The two front guards of a clipping machine are 1.5 mm perforated steel sheet, each with one free upright edge beside the pot opening. One guard carries the emergency stop, and a hard slap of about 250 N must not fold the sheet. Design the part that backs up this edge. It starts on the top face of a cross rail of 50 × 50 × 3 mm steel tube, whose corners are rounded to 6 mm, with the guard lying in the plane of the rail's front face. From that top face, the guard ends 466 mm up, and an M6 screw through it sits at 430 mm, 27.5 mm in from the free edge. The left and right guards are mirror images, and each machine needs one part for each, so 20 a year. The shed is damp.

This is a cantilever: it is fixed only at the rail, and the slap arrives near its top. A steel angle, 40 × 25 × 4 mm, suits that. The 25 mm leg lies on the guard and takes the screw, and the 40 mm leg stands back from it, in the direction of the blow.

At 250 N × 430 mm the foot sees 108 N m. The angle's modulus is about 1,500 mm³, so the stress is 72 MPa, and the top moves 0.8 mm.

It is 466 mm long, up to the guard's top edge. Two 6.6 mm holes lie 36 mm from either end. Only the upper one is used, but with both drilled the same piece serves left and right when turned end for end. S235 angle is sawn, drilled in a jig and welded to the rail, then painted with the frame against the damp.

The 25 mm leg has no flat seat: it stands over the rail's rounded front corner, which falls away from 0.3 mm under its inner face to 6 mm at the guard. The slap pulls on this side. Without this leg, the foot would hold only by the 34 mm of the other leg that stand on the flat, at 140 MPa. So the weld fills that groove over the leg's full 25 mm, and is dressed flush so that the guard lies flat.

The model, in OpenSCAD:

```openscad
// Guard stiffener. Takes a blow on the stop button. Drilled at both ends, it serves either side.

$fn = 96;

CLEAR_6 = 6.6;
TUBE = 50;
BASE_Z = 95;  // underside of the machine's frame, above the floor
MID_Z = 549;
PERF_ROW = 13;
PERF_EDGE = 12;
END_GUARD_H = 945;
STIFFENER = [40, 25];
STIFFENER_T = 4;
STIFFENER_SCREW_ROW = 69;
eps = 0.1;

function row_z(row) = BASE_Z + PERF_EDGE + row * PERF_ROW;

STIFFENER_FOOT = MID_Z + TUBE / 2;  // the weld fills the groove between the 25 leg and the rail's round corner, and is dressed flush
STIFFENER_L = BASE_Z + END_GUARD_H - STIFFENER_FOOT;
STIFFENER_END = BASE_Z + END_GUARD_H - row_z(STIFFENER_SCREW_ROW);

module angle() {
    linear_extrude(STIFFENER_L) {
        square([STIFFENER[0], STIFFENER_T]);
        square([STIFFENER_T, STIFFENER[1]]);
    }
}

difference() {
    angle();
    for (z = [STIFFENER_END, STIFFENER_L - STIFFENER_END])
        translate([-eps, STIFFENER[1] / 2, z])
            rotate([0, 90, 0])
                cylinder(d = CLEAR_6, h = STIFFENER_T + 2 * eps);
}
```
